- The head of a paddock stand: it slides sideways over a stub on the scooter, then turns on it through about 75° as the scooter is lifted.
- Stub: aluminium, 24.8 mm across and 44 mm long from its 29 mm collar, with the last 2.5 mm tapered by 1.5 mm a side. The collar, 6 mm thick, is the stop.
- A 32 mm steel tube carries the part from the side, at mid-length.
- Load: 1,000 N, acting 106 mm beyond the face that meets the collar.
- The scooter should not wobble visibly, and the user can't see the stub well while aiming.
- Greased, but exposed to water and grit. 3,000 a year.

With the load so far outside, the stub levers against the two ends of the bore, so length matters most. At 43 mm the socket covers the stub almost to its tip, with 40 mm engaged at full diameter. The end forces are then about 3.7 kN at the mouth and 2.7 kN at the far end.

The bore is 25 mm. The 0.2 mm of play lets the stub tilt only 0.3°, yet it still slides when greased. Welding to the carrying tube pulls the bore out of round, so it is reamed afterwards.

S355 tube, turned to 30 mm outside, leaves a 2.5 mm wall and welds well. The mouth opens by 1 mm a side over 1.5 mm. Together with the stub's taper and the play, it catches the stub from 2.6 mm off centre. The other edges have 0.5 mm chamfers.

CAD program (CadQuery, mm):

```python
"""Socket."""

import cadquery as cq

SOCKET_D, SOCKET_BORE, SOCKET_L = 30, 25, 43
MOUTH_TAPER = (1, 1.5)
EDGE = 0.5  # chamfer on turned edges

mouth = cq.Solid.makeCone(
    SOCKET_BORE / 2 + MOUTH_TAPER[0],
    SOCKET_BORE / 2,
    MOUTH_TAPER[1],
    pnt=cq.Vector(0, 0, -SOCKET_L / 2),
)

socket = (
    cq.Workplane("XY")
    .cylinder(SOCKET_L, SOCKET_D / 2)
    .edges("%CIRCLE")
    .chamfer(EDGE)
    .faces(">Z")
    .workplane(origin=(0, 0, 0))
    .hole(SOCKET_BORE)
    .faces(">Z")
    .edges(cq.selectors.RadiusNthSelector(0))
    .chamfer(EDGE)
    .cut(cq.Workplane(obj=mouth))
)

result = socket
```
